Turning a robot's limb, this gear takes 0.70 N m at stall and 2 N m when a fall forces it against its end stop. Heights count from the underside of its lower bearing (5 × 9 × 2.5 mm); the upper one (6 × 10 × 2.5 mm) starts at 9.4 mm and must slide on over the top. A 12-tooth pinion (module 0.4, 20°, shifted outward by 0.4 module) drives it at 3 : 1 from 9.6 mm away, at 4.5 to 7.4 mm, and from there to 9.0 mm a neighbouring wheel leaves a radius of 3.5 mm. The top, at 16.0 mm, takes a 25-tooth, 5.9 mm horn, 3.6 mm deep, and an M2 screw; from below comes a 3 mm sensor shaft, slit so that it springs, with a flat 1.0 mm off its axis, up to 4.2 mm; at mid-travel the flat faces 166° anticlockwise from the pinion, seen from above. A fixed block on the pinion's side, 33° wide, at radii 4.7 to 8.4 mm, stands on a floor at 2.2 mm, reaches up to 4.3 mm and must stop it at ±156°. Yearly need: 10,000.

Wheel, spline, flatted socket and stop would take many cutting set-ups. At 10,000 a year I mould them in one piece of MIM-8620, a moulding grade close to 16MnCr5, then tap the M2 hole, harden the wheel and grind the journals.

The wheel has 36 teeth, shifted inward by 0.4 module, 14.88 mm over the tips and 2.4 mm wide. Moulded roots can have any radius, so they get 0.2 mm against bending. A groove 1.0 mm deep thins the web.

The lower journal is 5.004 mm, to grip its ring. The upper is 5.997 mm, so that its bearing slides on past the smaller spline. A 5.8 mm shoulder locates the lower ring.

The lug hangs 2.0 mm below the wheel, opposite the pinion, and is 15° wide: 180 − 16.5 − 7.5 = 156° of travel each way. Its flanks are radial, so it meets the block flat. The socket is 0.04 mm tight across the flat, which takes out the sensor's play.

The model, in CadQuery:

```python
"""Output gear. Wheel, shaft, spline and stop lug in one; stock is what the journals and the gated end keep for grinding.

Here z counts from the bottom face of the case: the underside of the lower bearing, the brief's datum, is at z = 9.3.
"""

from math import acos, cos, degrees, hypot, pi, radians, sin, tan
import cadquery as cq

LEAD_IN = 0.3


class Gear:
    def __init__(
        self,
        module,
        teeth,
        shift,
        low,  # heights of its two faces in the case
        high,
        addendum=1.0,  # in modules; a pinion's blank is turned smaller, for broad tips
        thinning=0.02,  # this gear's share of the backlash
        cove=0.0,  # radius at the roots of moulded teeth; a hob leaves its own
    ):
        self.module, self.teeth, self.shift = module, teeth, shift
        self.low, self.high = low, high
        self.addendum, self.thinning, self.cove = addendum, thinning, cove

    @property
    def face(self):
        return self.high - self.low

    @property
    def outside(self):
        return self.module * (self.teeth + 2 * self.addendum + 2 * self.shift)

    @property
    def root(self):
        return self.module * (self.teeth - 2.5 + 2 * self.shift)


PRESSURE_ANGLE = 20
COARSE = 0.4
SHIFTS = (0.55, 0.5, 0.45, 0.4)
LAST_THINNING = 0.01  # this wheel's share of the backlash with its pinion, kept small for little play at the horn
OUTPUT_WHEEL = Gear(COARSE, 36, -SHIFTS[3], 13.8, 16.2, thinning=LAST_THINNING, cove=0.2)
THIRD_ANGLE = 194
END_FLOAT, BREAK = 0.1, 0.1  # the float is between the upper shoulder and its bearing; the break rounds the lug's corners


def polar(radius, angle):
    return (radius * cos(radians(angle)), radius * sin(radians(angle)))


LOWER_BEARING, LOWER_BEARING_Z = (5, 9, 2.5), 9.3  # MR95, static rating 168 N
UPPER_BEARING, UPPER_BEARING_Z = (6, 10, 2.5), 18.7  # MR106, static rating 218 N
LOWER_SHOULDER = 5.8
UPPER_SHOULDER = 6.6
LOWER_JOURNAL, UPPER_JOURNAL = LOWER_BEARING[0] + 0.004, UPPER_BEARING[0] - 0.003  # k5 to grip, and h5 so that the upper bearing slides on
SHAFT_TOP = 25.3
WEB_FROM, WEB_TO, WEB_DEEP = 4.0, 5.4, 1.0  # the wheel is cored out between these radii
SPLINE_TEETH, SPLINE_D, SPLINE_ROOT, SPLINE_LONG = 25, 5.9, 5.4, 3.6
SOCKET_DEEP, SOCKET_PRESS = 6.5, 0.04  # across the flat of the sensor's slit shaft, whose prongs spring against flat and back without play
THREAD_D, THREAD_PITCH, THREAD_DEEP = 2, 0.4, 6
LUG_ANGLE = 15
STOP_FROM = 4.7
STOP_TO = 7.3
LUG_HIGH = 2.0
POT_SHAFT = 3
POT_FLAT = 1


def level(z):
    return cq.Workplane("XY", origin=(0, 0, z))


def stop_sector(plane, angle, middle, out):
    """The plan of the stop's lug or block, whose flanks are radial and meet flat."""
    start, end = middle - angle / 2, middle + angle / 2
    return (
        plane.moveTo(*polar(STOP_FROM, start))
        .lineTo(*polar(out, start))
        .threePointArc(polar(out, middle), polar(out, end))
        .lineTo(*polar(STOP_FROM, end))
        .threePointArc(polar(STOP_FROM, middle), polar(STOP_FROM, start))
        .close()
    )


def spline():
    """The corners of the serration of the output shaft and the horn."""
    step, land = 360 / SPLINE_TEETH, 0.12
    corners = ((SPLINE_ROOT, land - 0.5), (SPLINE_D, -land), (SPLINE_D, land), (SPLINE_ROOT, 0.5 - land))
    return [polar(d / 2, (k + part) * step) for k in range(SPLINE_TEETH) for d, part in corners]


def half_tooth(gear, radius):
    """Half the angle of an involute tooth at that radius."""
    alpha, pitch = radians(PRESSURE_ANGLE), gear.module * gear.teeth / 2
    here = acos(min(pitch * cos(alpha) / radius, 1))
    thick = gear.module * (pi / 2 + 2 * gear.shift * tan(alpha)) - gear.thinning
    return degrees(thick / (2 * pitch) + tan(alpha) - alpha - tan(here) + here)


def toothed(gear):
    """A spur gear's outline, with a tooth on +x."""
    root, tip, step = gear.root / 2, gear.outside / 2, 360 / gear.teeth
    foot = gear.module * gear.teeth / 2 * cos(radians(PRESSURE_ANGLE))
    outline = cq.Workplane("XY")
    for k in range(gear.teeth):
        middle = k * step
        rise, fall = [
            [polar(r, middle + side * half_tooth(gear, r)) for r in (foot, (foot + tip) / 2, tip)] for side in (-1, 1)
        ]
        gap = [polar(root, middle + a) for a in (half_tooth(gear, root), step / 2, step - half_tooth(gear, root))]
        outline = outline.lineTo(*rise[0]) if k else outline.moveTo(*rise[0])
        outline = (
            outline.threePointArc(rise[1], rise[2])
            .threePointArc(polar(tip, middle), fall[2])
            .threePointArc(fall[1], fall[0])
            .lineTo(*gap[0])
            .threePointArc(gap[1], gap[2])
        )
    section = cq.Face.makeFromWires(outline.close().val())
    roots = [v for v in section.Vertices() if hypot(v.X, v.Y) < (root + foot) / 2]
    return section.fillet2D(gear.cove, roots).outerWire()


stock = 0.0
tapped = True

lower, upper, top = LOWER_JOURNAL / 2 + stock, UPPER_JOURNAL / 2 + stock, SHAFT_TOP + stock
low_step, high_step, spline_low = LOWER_BEARING_Z + LOWER_BEARING[2], UPPER_BEARING_Z - END_FLOAT, SHAFT_TOP - SPLINE_LONG

shaft = (
    cq.Workplane("XZ")
    .polyline([
        (0, LOWER_BEARING_Z), (lower - LEAD_IN, LOWER_BEARING_Z), (lower, LOWER_BEARING_Z + LEAD_IN), (lower, low_step),
        (LOWER_SHOULDER / 2, low_step), (LOWER_SHOULDER / 2, OUTPUT_WHEEL.low), (UPPER_SHOULDER / 2, OUTPUT_WHEEL.low),
        (UPPER_SHOULDER / 2, high_step), (upper, high_step), (upper, spline_low - 0.3), (SPLINE_D / 2 + 0.01, spline_low),
        (SPLINE_D / 2 + 0.01, SHAFT_TOP - 0.3), (SPLINE_ROOT / 2 - 0.05, SHAFT_TOP),
        *([(SPLINE_ROOT / 2 - 0.05, top)] if stock else []), (0, top),
    ])
    .close()
    .revolve(360, (0, 0, 0), (0, 1, 0))
)
serration = level(spline_low).circle(SPLINE_D).polyline(spline()).close().extrude(SPLINE_LONG)
wheel = (
    cq.Workplane("XY")
    .add(toothed(OUTPUT_WHEEL))
    .toPending()
    .extrude(OUTPUT_WHEEL.face)
    .translate((0, 0, OUTPUT_WHEEL.low))
)
roots = cq.selectors.BoxSelector(
    (-WEB_FROM, -WEB_FROM, OUTPUT_WHEEL.low - 0.1), (WEB_FROM, WEB_FROM, OUTPUT_WHEEL.high + 0.1), boundingbox=True
)
gear = shaft.cut(serration).union(wheel).edges(roots).fillet(0.5)

web = (
    level(OUTPUT_WHEEL.high - WEB_DEEP)
    .circle(WEB_TO)
    .circle(WEB_FROM)
    .extrude(WEB_DEEP)
    .faces("<Z")
    .edges()
    .fillet(0.5)
)
lug = (
    stop_sector(level(OUTPUT_WHEEL.low - LUG_HIGH), LUG_ANGLE, THIRD_ANGLE - 180, STOP_TO)
    .extrude(LUG_HIGH)
    .edges("|Z")
    .fillet(BREAK)
)

# The section of the potentiometer's socket
flatted = (
    cq.Sketch()
    .circle(POT_SHAFT / 2)
    .push([(POT_FLAT - SOCKET_PRESS + POT_SHAFT / 2, 0)])
    .rect(POT_SHAFT, POT_SHAFT, mode="s")
)
socket = level(LOWER_BEARING_Z).placeSketch(flatted).extrude(SOCKET_DEEP)

gear = (
    gear.cut(web)
    .union(lug)
    .cut(socket)
    .copyWorkplane(cq.Workplane("YX", origin=(0, 0, LOWER_BEARING_Z)))
    .pushPoints([(0, 0)])
    .cskHole(THREAD_D - THREAD_PITCH, POT_SHAFT + 2 * LEAD_IN, 90, top - LOWER_BEARING_Z)
)
if tapped:
    gear = gear.copyWorkplane(level(SHAFT_TOP)).pushPoints([(0, 0)]).hole(THREAD_D, THREAD_DEEP)

result = gear
```
